This is the chassis of a 32 inch television. Datum: screen centre, X right and Y up from behind, Z back from the front, mm.

In front, a diffuser plate rests on it at Z 11.5 round a 700x394 window. Three lamp strips, 610x18x1, at Y 0 and ±122, have their faces at Z 32 and plugs at X −49. A 716x410 frame hooks in at X ±120, ±270 and Y ±110. Bezel screws pass at (0/±150/±300,±207.6) and (±360.6,±70). Props clip in at (±60,±60).

Behind, at Z 37.8, M3 screws: power board (−254/−136,±84), (−221/−181,−76); main board (136/254,30/−84), (199,−57); wall brackets (±100,±33/±67), 60 N each; Y −153: X ±55, ±86, ±117, ±243; Y 153: X 0, ±295. M4: earth (−278,−56); feet (±295,−153/−92), turned 6°.

The bezel grows 0.4 a side. Body outline 732x433, from Y −220 to 213. The rear cover's snaps hook over the chassis's edges 2.7 inside that outline: the top one at X ±75, ±225, the side ones at Y 0, ±170. 300,000 a year.

One piece has to be lamp tray, board carrier and load path, so I draw it from 0.8 mm zinc-coated steel; at this volume the press tools are justified. It weighs about 2 kg.

A flat ledge at Z 11.5 takes the plate. From there 45 degree slopes fall to the floor at Z 32, so that the reflector in front of them throws light forward. Channels 1 mm deep sink the strips flush with the floor.

Bosses 5 mm high bring the rear fixings to Z 37.8. Their flanks lean 60 degrees and their edges have 3 mm radii, so the sheet isn't torn. A 0.8 mm sheet holds only 1.6 turns of M3, so each hole gets a collar drawn inward: 1.8 mm of thread. M4 needs more, so feet and earth use press-in nuts in 5.4 mm holes.

Bezel screws pass slots of 3.8 x 2.6 mm that point to the screen's centre and let the bezel grow. The frame's hooks get slots of 11 x 2.1 mm.

CAD program (CadQuery, mm):

```python
"""Rear pan."""

import cadquery as cq
from math import atan2, degrees, radians, tan

WIDTH = 732
HEIGHT = 433
LIFT = 84
OPEN_W, OPEN_H = 700, 394
BORDER = (WIDTH - OPEN_W) / 2
TOP = OPEN_H / 2 + BORDER
BOTTOM = TOP - HEIGHT
CELL_W = 711
CELL_H = 405
CELL_ROOM = 1
GUIDE_WALL = 1.5
LEDGE_Z, FLOOR_Z = 11.5, 32
GUIDE_W, GUIDE_H = (size + 2 * (CELL_ROOM + GUIDE_WALL) for size in (CELL_W, CELL_H))
HOOK_X = (-270, -120, 120, 270)
HOOK_Y = (-110, 110)
HOOK_SLOT = (11, 2.1)
RIM_X, RIM_Y = WIDTH / 2 - 5.4, TOP - 5.4
RIM_PITCH, SIDE_Y, RIM_SLOT = 150, (-70, 70), (3.8, 2.6)
BEZEL_SCREWS = [(k * RIM_PITCH, s * RIM_Y) for k in range(-2, 3) for s in (-1, 1)] + [(s * RIM_X, y) for y in SIDE_Y for s in (-1, 1)]
STRIP_Y, STRIP_L, STRIP_W, STRIP_T = (-122, 0, 122), 610, 18, 1
LED_PITCH = 98
STRIP_PLAY = 1
STRIP_PLUG_X, STRIP_WINDOW = -LED_PITCH / 2, (14, 11)
PINS = [(x, y) for x in (-60, 60) for y in (-60, 60)]
PIN_SLOT = (6, 3)
PAN_T, PAN_R, PAN_SLOPE, PAN_W, PAN_H = 0.8, 3, 45, WIDTH - 5.4, 2 * TOP - 5.4
FLOOR_W, FLOOR_H = (size - 2 * (FLOOR_Z - LEDGE_Z) for size in (OPEN_W, OPEN_H))
BOSS_H, BOSS_D, BOSS_SLOPE, BOSS_Y = 5, 11, 60, 153
BOSS_Z = FLOOR_Z + BOSS_H + PAN_T
THREAD, TAP_DRILL, COLLAR_H = 3, 2.5, 1
NUT_HOLE = 5.4
EARTH = (-278, -56)
VESA = [(x, y) for x in (-100, 100) for y in (-50, 50)]  # VESA MIS-E, 200 x 100, M4
BRACKET_HOLE = 17
BRACKET_L = 46
BRACKET_SCREWS = [(x, y + s * BRACKET_HOLE) for x, y in VESA for s in (-1, 1)]
BOARD_EDGE = 6
POWER_AT, POWER_SIZE = (-195, 0), (130, 180)
MAIN_AT, MAIN_SIZE = (195, -27), (130, 126)
TIMING_HOLE = 55
SPEAKER_X = 180
SPEAKER_EAR = 63
INLET = (-6, -76)
INLET_EAR = 20
SOCKET_SCREW = (4, -30)
DEPTH = 64
COVER_SCREWS = [(x, BOSS_Y) for x in (-295, 0, 295)] + [(x, -BOSS_Y) for x in (-86, 86)]
FOOT_X = 295
SPLAY = 6
FOOT_SCREWS = (LIFT + 67, LIFT + 128)
SEATS = [cq.Location((s * FOOT_X, BOTTOM - LIFT, BOSS_Z), (0, 1, 0), -s * SPLAY) for s in (-1, 1)]  # on the pan's back, level with the surface the set stands on
HOOK_INSET = HOOK_SLOT[1] / 2 - 0.15  # from the guide frame's outline to the middle of a slot


def corner_holes(size, at=(0, 0)):
    return [(at[0] + i * (size[0] / 2 - BOARD_EDGE), at[1] + j * (size[1] / 2 - BOARD_EDGE)) for i in (-1, 1) for j in (-1, 1)]


POWER_HOLES = corner_holes(POWER_SIZE) + [(INLET[0] + s * INLET_EAR, INLET[1]) for s in (-1, 1)]
MAIN_HOLES = [SOCKET_SCREW] + corner_holes(MAIN_SIZE)  # the first takes the push of the rear plugs
POWER_SCREWS, MAIN_SCREWS = ([(at[0] + x, at[1] + y) for x, y in holes] for at, holes in ((POWER_AT, POWER_HOLES), (MAIN_AT, MAIN_HOLES)))
TIMING_SCREWS = [(s * TIMING_HOLE, -BOSS_Y) for s in (-1, 1)]
SPEAKER_SCREWS = [(s * SPEAKER_X + e * SPEAKER_EAR, -BOSS_Y) for s in (-1, 1) for e in (-1, 1)]
BOSSES = POWER_SCREWS + MAIN_SCREWS + TIMING_SCREWS + SPEAKER_SCREWS + COVER_SCREWS
COLLARS = BOSSES + BRACKET_SCREWS


def block(w, h, r, z, base, draft, grow):
    """A drafted block. Its flat end, w x h with corners of radius r, lies at z, and it spreads toward base; grow moves every face outward."""
    z += grow
    more = grow * tan(radians(90 - draft) / 2) + (z - base) * tan(radians(draft))
    plane = cq.Workplane("XY", origin=(0, 0, base))
    if w == h == 2 * r:
        outline = plane.circle(r + more)
    elif r:
        outline = plane.rect(w - 2 * r, h - 2 * r).offset2D(r + more)
    else:
        outline = plane.rect(w + 2 * more, h + 2 * more)
    return outline.extrude(z - base, taper=draft)


def level(z, w, h):
    """Selects the edges at height z with their centres within w x h."""
    return cq.selectors.BoxSelector((-w / 2, -h / 2, z - 0.01), (w / 2, h / 2, z + 0.01))


def flat(w, h, r, t, at=((0, 0),)):
    return cq.Workplane("XY").pushPoints(at).rect(w, h).extrude(t).edges("|Z").fillet(r)


def pan_form(t):
    """All that lies in front of the pan's face: its inside for t = 0, its back for t = PAN_T."""
    form = (
        block(FLOOR_W, FLOOR_H, 0, FLOOR_Z, LEDGE_Z - 2, PAN_SLOPE, t)
        .edges("not #Z").fillet(2 * PAN_R + t)
        .faces(">Z").edges().fillet(PAN_R + t)
        .union(cq.Workplane("XY").box(WIDTH + 80, HEIGHT + 80, LEDGE_Z + t, centered=(True, True, False)))
        .edges(level(LEDGE_Z + t, WIDTH, 2 * TOP)).fillet(PAN_R - t)
    )

    def pressed(w, h, r, height, places):
        shape = block(w, h, r, height, -4, BOSS_SLOPE, t).faces(">Z").edges().fillet(PAN_R + t).val()
        return cq.Workplane("XY").pushPoints(places).eachpoint(lambda place: shape.moved(place))

    # Screw bosses, larger ones for the earth and the feet, pads for the wall brackets and channels for the LED strips
    feet = [seat * cq.Location((0, y, -PAN_T - BOSS_H)) for seat in SEATS for y in FOOT_SCREWS]
    form = (
        form
        .union(pressed(BOSS_D, BOSS_D, BOSS_D / 2, BOSS_H, [(x, y, FLOOR_Z) for x, y in BOSSES]))
        .union(pressed(BOSS_D + 1, BOSS_D + 1, (BOSS_D + 1) / 2, BOSS_H, [(*EARTH, FLOOR_Z)] + feet))
        .union(pressed(BOSS_D + 2, BRACKET_L, BOSS_D / 2, BOSS_H, [(x, y, FLOOR_Z) for x, y in VESA]))
        .union(pressed(STRIP_L + 2 * STRIP_PLAY, STRIP_W + 2 * STRIP_PLAY, 2, STRIP_T, [(0, y, FLOOR_Z) for y in STRIP_Y]))
        .edges(level(FLOOR_Z + t, FLOOR_W - 16, FLOOR_H - 6)).fillet(PAN_R - t)
    )
    # Collars for the M3 threads, drawn inward
    collars = (
        cq.Workplane("XY", origin=(0, 0, BOSS_Z - COLLAR_H - PAN_T + t))
        .pushPoints(COLLARS).circle(TAP_DRILL / 2 + PAN_T - t).extrude(BOSS_H)
    )
    return form.cut(collars)


pan = flat(PAN_W, PAN_H, 4, DEPTH).intersect(pan_form(PAN_T)).cut(pan_form(0))

# Threads, and holes for nuts, hooks, bezel screws, lamp plugs and support pins
pan = (
    pan
    .pushPoints(COLLARS).circle(THREAD / 2).cutBlind(DEPTH)
    .pushPoints([EARTH]).circle(NUT_HOLE / 2).cutBlind(DEPTH)
    .cut(flat(*HOOK_SLOT, 0.5, DEPTH, [(x, s * (GUIDE_H / 2 - HOOK_INSET)) for s in (-1, 1) for x in HOOK_X]))
    .cut(flat(*HOOK_SLOT[::-1], 0.5, DEPTH, [(s * (GUIDE_W / 2 - HOOK_INSET), y) for y in HOOK_Y for s in (-1, 1)]))
)

# The slots for the bezel's screws point to the middle of the screen, so that the bezel can grow when warm
slots = cq.Workplane("XY")
for x, y in BEZEL_SCREWS:
    slots = slots.moveTo(x, y).slot2D(*RIM_SLOT, degrees(atan2(y, x)))
pan = pan.cut(slots.extrude(DEPTH))

foot_holes = (
    cq.Workplane("XY")
    .pushPoints([seat * cq.Location((0, y, 0)) for seat in SEATS for y in FOOT_SCREWS])
    .cylinder(4, NUT_HOLE / 2)
)
result = (
    pan
    .cut(foot_holes)
    .cut(flat(*STRIP_WINDOW, 1, DEPTH, [(STRIP_PLUG_X, y) for y in STRIP_Y]))
    .cut(flat(*PIN_SLOT, 0.4, DEPTH, PINS))
)
```
